- Hangs a spring-loaded rod between two legs of a rail trolley.
- Distances count from the middle, the same to both sides.
- Legs: steel, 4 mm thick, from 19 to 23 mm, each with a 20 mm hole.
- Rod's eye: 20 mm bore, 34 mm long, in the middle.
- The rod pulls down with 1,400 N. Eye and pin turn by only a few degrees as the trolley tilts. Grease is renewed once a year.
- The pin must not work its way out, because the drive unit hangs overhead. Fitters put it in from one side, with hand tools.
- Beyond the legs there is free space.
- Dusty workshop, -15 to +40 °C; 1,500 a year.

A plain pin, held at both ends, can be put in from either side and cannot leave by either. It is turned from C45 bar to 19.9 mm, so it slides through the 20 mm holes by hand.

Bending is slight. Even if the eye bore only in the middle, 700 N x 21 mm / 774 mm³ = 19 MPa. Pressure is low too: 1,400 / (20 x 34) = 2 MPa in the eye and 1,400 / (2 x 4 x 20) = 9 MPa in the legs. With a few degrees of movement and yearly grease, hardening would bring nothing.

A 5 mm hole crosses the pin 26 mm to each side of the middle, for a spring pin driven in with a hammer. The spring pins then stand 0.5 mm off the legs, so nothing jams. At a length of 66 mm, 4.5 mm of steel remains outside each hole. Chamfers of 1 mm guide the pin in.

The model, in FreeCAD:

```python
"""Rod pin."""

import FreeCAD as App
import Part
from FreeCAD import Vector

PIN_D = 20
PIN_PLAY = 0.1
PIN_EDGE = 1
ROD_PIN_L = 66
CROSS_PIN_D = 5
ROD_CROSS_Y = 26

length = ROD_PIN_L
cross = ROD_CROSS_Y

pin = Part.makeCylinder((PIN_D - PIN_PLAY) / 2, length, Vector(0, 0, -length / 2))
pin = pin.makeChamfer(PIN_EDGE, [e for e in pin.Edges if isinstance(e.Curve, Part.Circle)])
for z in (-cross, cross):
    pin = pin.cut(Part.makeCylinder(CROSS_PIN_D / 2, 2 * PIN_D, Vector(-PIN_D, 0, z), Vector(1, 0, 0)))

result = pin
Part.show(result)
```
